Cooling air for one end of a small vacuum pump comes from this part, which turns with the motor shaft at about 1,400 rpm, clockwise seen from outside, and blows inward over cylinder and windings. It slides onto a 9.98 mm shaft end with a flat 4 mm from the axis and seats on a 30 mm disc centred 6 mm off the axis; measured outward from that seat, a circlip groove starts at 6.9 mm, and a 13.8 × 10.4 mm wave washer, 0.9 mm high as fitted, presses the part home with about 25 N. The housing bore is at least 90.8 mm, fixed guard lugs begin 8 mm outward of the seat at radii above 38.7 mm, a counterweight turning with the shaft lies 2 mm behind the seat, and 20,000 a year are needed for continuous duty at 5 to 40 °C.

Between seat and washer there is 6.9 − 0.9 = 6 mm, which sets the hub's length. The blades keep within the same 6 mm, so they pass the guard lugs with 2 mm to spare. At 84 mm across, they clear the housing by 3.4 mm.

The hub's ends are 14.8 mm across: enough to carry the washer, yet fully on the disc, whose nearest edge is 9 mm from the axis. The 30 mm rim stops 0.5 mm short of each hub face, so only the hub seats. The D-shaped bore is 10.2 mm at its mouths, with its flat 4.1 mm from the axis. It slides on by hand, and the washer keeps it from rattling.

Ten blades are pitched at 18°, leading edge outward, which drives air toward the motor. Each covers 24° of its 36° share. They don't overlap seen along the shaft, so a two-part mould opens without slides.

I choose injection-moulded PA6-GF30, which stays stiff on a warm shaft. Walls are about 1.8 to 2.4 mm, except for 3.4 mm behind the bore's flat.

CAD program (CadQuery, mm):

```python
"""Front fan. Z is the shaft axis and points outward; z = 0 is the middle of the hub, 3 mm outward of the seat."""

import math
import cadquery as cq

END_D = 10
FLATS = (4, 3.5)
FAN_D, FAN_L, FAN_HUB, FAN_RIM, BLADES, BLADE_ANGLE, BLADE_SPAN, BLADE_T = 84, 6, 15, 30, 10, 18, 24, 1.8
FAN_WEB = 2


def polar(r, angle):
    return r * math.cos(math.radians(angle)), r * math.sin(math.radians(angle))


def sector(inner, outer, angle):
    return (
        cq.Workplane("XY")
        .moveTo(*polar(inner, -angle / 2))
        .lineTo(*polar(outer, -angle / 2))
        .threePointArc((outer, 0), polar(outer, angle / 2))
        .lineTo(*polar(inner, angle / 2))
        .threePointArc((inner, 0), polar(inner, -angle / 2))
        .close()
    )


hand = -1
flat = FLATS[0]

slab = cq.Workplane("XY").box(2 * FAN_D, FAN_D, BLADE_T).rotate((0, 0, 0), (1, 0, 0), hand * BLADE_ANGLE)
blade = sector(FAN_RIM / 2 - 1, FAN_D / 2, BLADE_SPAN).extrude(FAN_L / 2, both=True).intersect(slab)

hub, rim = FAN_HUB / 2, FAN_RIM / 2
fan = (
    cq.Workplane("XZ")
    .polyline([
        (0, 0), (rim, 0), (rim - 0.05, 2.5), (rim - 1.8, 2.5), (rim - 1.9, FAN_WEB / 2),
        (hub, FAN_WEB / 2), (hub - 0.1, FAN_L / 2), (0, FAN_L / 2),
    ])
    .close()
    .revolve(360, (0, 0, 0), (0, 1, 0))
    .edges().filter(lambda e: abs(e.Center().z - FAN_WEB / 2) < 0.01)
    .fillet(0.6)
)

# D-shaped bore, narrowing towards the middle of the fan
bore_r, bore_flat = END_D / 2 + 0.1, flat + 0.1
half_flat = math.sqrt(bore_r**2 - bore_flat**2)
bore = (
    cq.Workplane("XY", origin=(0, 0, FAN_L / 2))
    .moveTo(bore_flat, -half_flat)
    .lineTo(bore_flat, half_flat)
    .threePointArc((-bore_r, 0), (bore_flat, -half_flat))
    .close()
    .extrude(-FAN_L, taper=0.6)
)
fan = fan.cut(bore).mirror("XY", union=True)

for i in range(BLADES):
    fan = fan.union(blade.rotate((0, 0, 0), (0, 0, 1), i * 360 / BLADES))

result = fan
```
